Keep a 6001 ball bearing in its seat in an aluminium bracket. The bearing fixes a motor's shaft lengthwise, so its outer ring may not move at all.

Datum: the bearing's axis and its exposed face. The outer ring is 28 mm across and its shield begins at 23 mm. The ring stands 0.15 mm proud of the bracket's seat, which is 33.6 mm across, and of a 7.5 mm spot face round each thread; elsewhere the bracket's cast floor reaches 0.25 mm behind the face, but beside each thread it is cored away to a rib 6.2 mm wide. The bracket has three M3 threads at 17.8 mm radius, at 90°, 210° and 330°. A circlip with lugs turns with the shaft just behind the face and sweeps 18.1 mm. Three posts, 6.3 mm thick, stand at 20.3 mm radius at 30°, 150° and 250°, inside a wall of 21.8 mm radius. A fixed plate lies 4 mm behind the face; two bosses on it, 4.5 mm thick at 19 mm radius, 63° and 117°, reach down to 0.4 mm.

The shaft pushes outward with 98 N of load and 50 N of preload. About 100 °C, dry.

A flat plate does this, and a two-station die pierces and blanks it from 1.2 mm DC01, zinc plated afterwards. With a pan head of 2.4 mm on top it stands 3.6 mm high, under the 4 mm allowed.

The hole is 24 mm. It clears the shield and the turning circlip, and still covers the outer ring by 2 mm all round. The plate is 32.4 mm across, which lies within the seat and passes inside the three posts and the two bosses. Only the screws need more radius, so three ears 7 mm wide reach out to them. They end at 21.3 mm, inside the wall, with 0.25 mm to spare in the spot faces, and run into the disc with 0.8 mm fillets. Where seat and spot face meet they are only 6.98 mm wide, but the floor beside the rib is cored away there, so the ears' sides and fillets hang free. The screw holes are 3.4 mm, since the plate has no centring to do.

The ring stands proud, so the plate bears on the bearing first and the screws' pull goes into it. The 148 N comes to 49 N a screw, far below what an M3 clamps with.

The part in CadQuery (millimetres):

```python
"""Bearing retainer."""

import math
import cadquery as cq

M3_CLEAR = 3.4
SHOULDER_D = 24
RETAINER_R, RETAINER_ANGLES = 17.8, (90, 210, 330)
RETAINER_T, RETAINER_D, RETAINER_EAR_W = 1.2, 32.4, 7


def polar(radius, angle):
    return radius * math.cos(math.radians(angle)), radius * math.sin(math.radians(angle))


RETAINER_SCREWS = [polar(RETAINER_R, a) for a in RETAINER_ANGLES]


def is_ear_corner(edge):
    c = edge.Center()
    return abs(math.hypot(c.x, c.y) - RETAINER_D / 2) < 0.001 and abs(c.y) > 0.001


def retainer_blank():
    blank = cq.Workplane("XY").circle(RETAINER_D / 2).extrude(RETAINER_T)
    for angle in RETAINER_ANGLES:
        ear = (
            cq.Workplane("XY")
            .pushPoints([polar(RETAINER_R / 2, angle)])
            .slot2D(RETAINER_R + RETAINER_EAR_W, RETAINER_EAR_W, angle)
            .extrude(RETAINER_T)
        )
        blank = blank.union(ear)
    return blank.edges("|Z").filter(is_ear_corner).fillet(0.8)


retainer = (
    retainer_blank()
    .faces(">Z")
    .workplane(origin=(0, 0, 0))
    .hole(SHOULDER_D)
    .pushPoints(RETAINER_SCREWS)
    .hole(M3_CLEAR)
)

result = retainer
```
